Welding wire on a robot arm needs a dust cover that a trainee can open at each spool change. The fixed half exists; design the removable one. Datum: the plane where the halves meet, on the spool's axis. The fixed half's rim has a 170 mm radius, with a tangential chute 95 wide that ends 180 from the axis and lets the wire out. Seen from the lid's side with the chute running up, the chute is on the left; on the right a hollow pad, 86 long and centred 12 degrees above the axis, stands 10 proud of the rim. The spool, 300 across, reaches 51 beyond the plane, and the nut on its spindle reaches 70. The spindle ends at 70.3 with an M6 thread for a hand knob. The arm swings at up to 174 degrees a second, amid spatter. 400 a year are needed.

The lid is a wide, shallow shell that must match another rim all round, chute included. At 400 a year I mould it in ABS, 3 mm thick, with the gate at the middle of the crown. The knob's 6.6 mm hole is drilled there afterwards and removes the gate mark.

The shell is 73 mm deep, so the inside of its crown lies 70 mm from its rim and rests on the spindle's end. The knob therefore clamps the crown against steel, and the rims stay 0.3 mm apart instead of being squeezed. Inside the rim there is 17 mm round the spool.

Ring-shaped steps stiffen the flat face; the lowest of them still clears the spool by about 6 mm. The lid's half of the chute is 26 mm deep with 4 degrees of draft, and its end is milled open for the wire. A raised pad with five ribs stands on the rim.

Two tongues set the lid's angle. Its hole is round and its crown just rests on the spindle's end, so without them only the knob's friction would keep the two halves of the chute in line, and each degree of slip moves the end of the lid's chute 3 mm sideways, toward the running wire. One tongue stands on each side wall of the chute, 20 mm from its end, and reaches 6 mm past the rim into the fixed half, with 0.3 mm of play. With the play of the knob's hole, that holds the chute's end within about 0.4 mm to either side.

The tongues stand crosswise, 6 mm deep, 2 thick at the root and 1.4 at the tip: flat ones, 2.5 thick, would thicken the wall from 3 mm to 5.5 and leave sink marks. They run up to the chute's roof, since a ledge below it would lock the lid in the mould. Toward the tip their outer edges lean in by 4 degrees, as the fixed half's walls do there, and their other faces taper by half a degree, so that the tongues leave the mould. Both lie outside the width of the chute's mouth, clear of the wire.

The model, in build123d:

```python
"""Spool lid. z = 0 is its own rim, which lies 0.3 mm beyond the datum once the lid is on."""

import math
from collections import namedtuple
from functools import cache
from build123d import *

def polar(r, angle, centre=(0, 0)):
    return (centre[0] + r * math.cos(math.radians(angle)), centre[1] + r * math.sin(math.radians(angle)))


def oblong(u0, u1, v0, v1, r):
    """An outline is a list of circles (u, v, radius) with a belt drawn anticlockwise round them; a negative radius is a hollow."""
    return [(u1 - r, v0 + r, r), (u1 - r, v1 - r, r), (u0 + r, v1 - r, r), (u0 + r, v0 + r, r)]


def cornered(points):
    """The outline of a polygon given anticlockwise as (u, v, corner radius)."""
    circles = []
    for before, (u, v, r), after in zip(points[-1:] + points[:-1], points, points[1:] + points[:1]):
        a, b = (Vector(p[0] - u, p[1] - v).normalized() for p in (before, after))
        centre = Vector(u, v) + (a + b) * (r / abs(a.cross(b).Z))
        circles.append((centre.X, centre.Y, math.copysign(r, b.cross(a).Z)))
    return circles


def swung(places, angle):
    """Places, or an outline, turned about the origin."""
    return [(*polar(math.hypot(u, v), math.degrees(math.atan2(v, u)) + angle), *r) for u, v, *r in places]


DRAFT = 1.5
STOCK = 3
PITCH = {3: 0.5, 4: 0.7, 5: 0.8, 6: 1, 8: 1.25, 10: 1.5, 12: 1.75, 16: 2}
CLEAR = {3: 3.4, 4: 4.5, 5: 5.5, 6: 6.6, 8: 9, 10: 11, 12: 13.5, 16: 18}
GLAND_W = 3
SPOOL_COVER_R = 170
SPOOL_COVER_DEPTH = 73
SPOOL_COVER_T = 3
CHUTE_W = 95
CHUTE_L = 180
CHUTE_DEPTH = 26
LATCH_FROM, LATCH_TO, LATCH_RIBS = 2, 22, 5
PLANES = {"X": Plane.YZ, "Y": Plane.XZ, "Z": Plane.XY}


def along(way):
    return Vector(*(float(way[0] + "1") * (axis == way[1]) for axis in "XYZ"))


def point(way, level, at):
    return PLANES[way[-1]].from_local_coords(at) + along("+" + way[-1]) * level


def across(way, level):
    return PLANES[way[-1]].offset(-level if way[-1] == "Y" else level)


def facing(way, level, at=(0, 0), turn=0):
    """The place whose z looks that way."""
    return Plane(point(way, level, at), PLANES[way[1]].x_dir, along(way)).location * Rot(0, 0, turn)


def tangents(outline, grow=0):
    """For each circle of an outline: where the belt meets it, where it leaves, its centre and its radius."""
    circles = [(Vector(u, v), r + grow) for u, v, r in outline]
    normals = []
    for (a, ra), (b, rb) in zip(circles, circles[1:] + circles[:1]):
        run, lean = (b - a).normalized(), (ra - rb) / (b - a).length
        normals.append(run * lean + Vector(run.Y, -run.X) * math.sqrt(1 - lean**2))
    return [(c + normals[k - 1] * r, c + normals[k] * r, c, r) for k, (c, r) in enumerate(circles)]


def sketch(outline, way="Z", level=0, grow=0):
    if len(outline) == 1:
        return across(way, level) * Pos(*outline[0][:2]) * Face(Wire.make_circle(outline[0][2] + grow))
    turns, edges = tangents(outline, grow), []
    for (meet, leave, centre, r), after in zip(turns, turns[1:] + turns[:1]):
        edges += [Edge.make_tangent_arc(meet, Vector(centre.Y - meet.Y, meet.X - centre.X) * r, leave), Edge.make_line(leave, after[0])]
    return across(way, level) * Face(Wire(edges))


def polygon(points, plane=Plane.XY):
    return plane * Face(Wire.make_polygon(points))


def tapered(outline, way, start, end, edge=0, draft=DRAFT, grow=0):
    """Leans in from start to end, where its edge is rounded."""
    lean = abs(end - start) * math.tan(math.radians(draft))
    solid = Solid.make_loft([sketch(outline, way, start, grow).outer_wire(), sketch(outline, way, end, grow - lean).outer_wire()], ruled=True)
    return solid.fillet(edge, solid.faces().sort_by(Axis((0, 0, 0), along("+" + way[-1]) * (end - start)))[-1].edges()) if edge else solid


def turned(profile, place=Location()):
    """A profile of (radius, z), revolved about the z of a place."""
    return Solid.revolve(polygon(profile, Plane.XZ), 360, Axis.Z).moved(place)


def sleeve(inner, outer, low, high):
    return [(inner / 2, low), (outer / 2, low), (outer / 2, high), (inner / 2, high)]


Cut = namedtuple("Cut", "kind name way level at size depth over cored lead run_out", defaults=[0])


def pocket(name, way, level, outline, depth=0, over=STOCK + 2):
    return Cut("pocket", name, way, level, outline, 0, depth, over, 0, 0)


def drilled(name, way, level, d, depth, at, over=0):
    return Cut("drill", name, way, level, list(at), d, depth, over, 0, 0)


def core_hole(cut):
    """Diameter and depth of the drilled hole under a thread or a reamed hole."""
    return (round(cut.size - PITCH[cut.size] + 0.01, 1), cut.depth + (cut.run_out or 2 * PITCH[cut.size] + 0.5)) if cut.kind == "tap" else (round(cut.size - 0.2, 1), cut.depth + 1)


def machine(cuts):
    """Takes the cuts off the piece that is being built."""
    for cut in cuts:
        out, r, top = float(cut.way[0] + "1"), cut.size / 2, cut.over + 0.01
        if cut.kind in ("face", "pocket"):
            extrude(sketch(cut.at, cut.way, cut.level - out * cut.depth), cut.depth + cut.over, along(cut.way), mode=Mode.SUBTRACT)
            continue
        if cut.kind == "route":
            outer, inner = (sketch(cut.at, cut.way, cut.level, side * GLAND_W / 2) for side in (1, -1))
            extrude(outer - inner, cut.depth, -along(cut.way), mode=Mode.SUBTRACT)
            continue
        mouth = [(r + cut.lead, 0), (r, -cut.lead)] if cut.lead else []
        profile = [(0, top), (r + cut.lead, top), *mouth, (r, -cut.depth)]
        if cut.kind in ("tap", "ream"):
            d, depth = core_hole(cut)
            profile += [(d / 2, -cut.depth), (d / 2, -depth)]
        profile = sleeve(cut.size - GLAND_W, cut.size + GLAND_W, -cut.depth, top) if cut.kind == "groove" else [*profile, (0, profile[-1][1])]
        add([turned(profile, facing(cut.way, cut.level, at)) for at in cut.at], mode=Mode.SUBTRACT)


SPOOL_FLOOR = SPOOL_COVER_DEPTH - SPOOL_COVER_T
CHUTE = oblong(-SPOOL_COVER_R + 0.5, -SPOOL_COVER_R + CHUTE_W, 0, CHUTE_L, 10)
TONGUE_AT, TONGUE_L, TONGUE_W, TONGUE_T, TONGUE_PLAY = CHUTE_L - 20, 6, 6, 2, 0.3  # TONGUE_L is the length past the rim, TONGUE_T the thickness at the root


@cache
def spool_shell(inset, side):
    """One half of the spool cover as a solid, from its rim to that side; the chute leaves along +Y."""
    r, deep = SPOOL_COVER_R, SPOOL_COVER_DEPTH
    beads = [(r - 4, deep - 9, 14), (149, deep - 8, 4), (144, deep - 13, 3), (139, deep - 13, 3), (134, deep - 4, 4), (127, deep - 4, 4), (122, deep - 10, 3), (117, deep - 10, 3), (111, deep, 4)]
    profile = sketch(cornered([(-20, -20, 5), (r + 1.2, -20, 5), *beads, (-20, deep, 5)]), "Y", 0, -inset) & polygon(sleeve(0, 3 * r, 0, 2 * deep), Plane.XZ)
    latch = [(*polar(SPOOL_COVER_R - 4, angle), 14) for angle in (LATCH_FROM, LATCH_TO)]
    with BuildPart() as p:
        revolve(profile if side > 0 else profile.mirror(Plane.XY), Axis.Z)
        add(tapered(CHUTE, "Z", 0, side * (CHUTE_DEPTH - inset), 5 - inset, 4, grow=-inset))
        add(tapered(latch, "Z", 0, side * (20 - inset), 5 - inset, 4, grow=-inset))
        if not inset:
            step = (LATCH_TO - LATCH_FROM) / (LATCH_RIBS - 1)
            add([tapered(swung(oblong(r + 4, r + 14, -1.5, 1.5, 1.2), LATCH_FROM + k * step), "Z", 0, side * 14, draft=1.5) for k in range(LATCH_RIBS)])
    return p.part


def chute_mouth(side):
    return pocket("mouth of the chute", "-Z" if side > 0 else "+Z", 0, oblong(-158, -87, CHUTE_L - 7.5, CHUTE_L + 10, 4.5), CHUTE_DEPTH + 1, over=1)


def tongues():
    """Stand crosswise on the chute's side walls, from its roof past the rim, and keep the lid in line with the fixed half."""
    with BuildPart() as p:
        add(tapered(CHUTE, "Z", 0, CHUTE_DEPTH - 2, draft=4, grow=-2))  # rooted 1 mm deep in the lid's walls and roof
        add(tapered(CHUTE, "Z", 0, -TONGUE_L, draft=4, grow=-SPOOL_COVER_T - TONGUE_PLAY))  # clear of the fixed half's walls
        add(tapered(oblong(-SPOOL_COVER_R, 0, TONGUE_AT - TONGUE_T / 2, TONGUE_AT + TONGUE_T / 2, 0.5), "Z", CHUTE_DEPTH, -TONGUE_L - 1, draft=0.5), mode=Mode.INTERSECT)
        add(tapered(CHUTE, "Z", -TONGUE_L - 1, CHUTE_DEPTH, draft=0.5, grow=-SPOOL_COVER_T - TONGUE_W), mode=Mode.SUBTRACT)  # the wire's way between them
    return p.part


SPOOL_LID_CUTS = [chute_mouth(1), drilled("knob", "-Z", SPOOL_FLOOR, CLEAR[6], 5, [(0, 0)], over=1)]
side = 1
cuts = SPOOL_LID_CUTS

with BuildPart() as p:
    add(spool_shell(0, side))
    add(spool_shell(SPOOL_COVER_T, side), mode=Mode.SUBTRACT)
    add(tongues())
    machine(cuts)

result = p.part
```
